Two short arms on each side join the track beam of a 158 kg slope mower to its chassis. Measured outward from the inner face of the 4 mm side plate, the beam's wall begins at 45.7 mm. The arms stand 90 mm apart along the machine, centred 136 mm above the ground; the plate's leg reaches down to 112 mm and the beam's flat wall up to 162 mm. When the machine stands on its rear idler alone, one arm takes 7.4 kN vertically at the beam's wall, plus 37 Nm because the track sits further out. Mud and water reach the arms. The yearly need is 1,200.

The worst moment lies at the plate's outer face: 7.4 kN × 41.7 mm + 37 Nm = 346 Nm. A 60 × 30 × 3 mm tube has a section modulus of about 4,650 mm³ in that direction, so it sees 74 MPa, a third of the yield of S235. Laying the 60 mm side level gives long welds along the machine, where the track pulls, and still leaves 30 mm between the two arms. The 30 mm height stays 9 mm above the leg's lower edge. The piece is sawn square at 45.7 mm, so it passes right through the plate and butts on the beam. It needs no other work before welding.

CAD program (FreeCAD, mm):

```python
"""Beam stub. z = 0 is the inner face of the side plate, and z points outward to the beam; x lies along the machine, and y is vertical."""

import FreeCAD as App
import Part
from FreeCAD import Vector

FRAME_Y, SIDE_T = 300, 4  # outer face of a side plate
INSIDE_Y = FRAME_Y - SIDE_T
STUB_W = 60
STUB_H = 30
STUB_T = 3
TRACK_Y = 390
BEARING_W = 14
SPACER_L = 20
BEAM_T = 4
WHEEL_STACK, STACK_PLAY = 2 * BEARING_W + 3 * SPACER_L, 0.6  # the wheels slide in with this play, and their bolts draw the walls up to the spacers
BEAM_IN = WHEEL_STACK + STACK_PLAY
BEAM_OUT = BEAM_IN + 2 * BEAM_T
STUB_L = TRACK_Y - BEAM_OUT / 2 - INSIDE_Y


def rounded_box(width, height, length, radius):
    box = Part.makeBox(width, height, length, Vector(-width / 2, -height / 2, 0))
    corners = [e for e in box.Edges if abs(e.CenterOfMass.z - length / 2) < 1e-6]
    return box.makeFillet(radius, corners)


width = STUB_W
height = STUB_H
wall = STUB_T
length = STUB_L

outer = rounded_box(width, height, length, 1.5 * wall)
inner = rounded_box(width - 2 * wall, height - 2 * wall, length, 0.5 * wall)
tube = outer.cut(inner)

result = tube
Part.show(result)
```
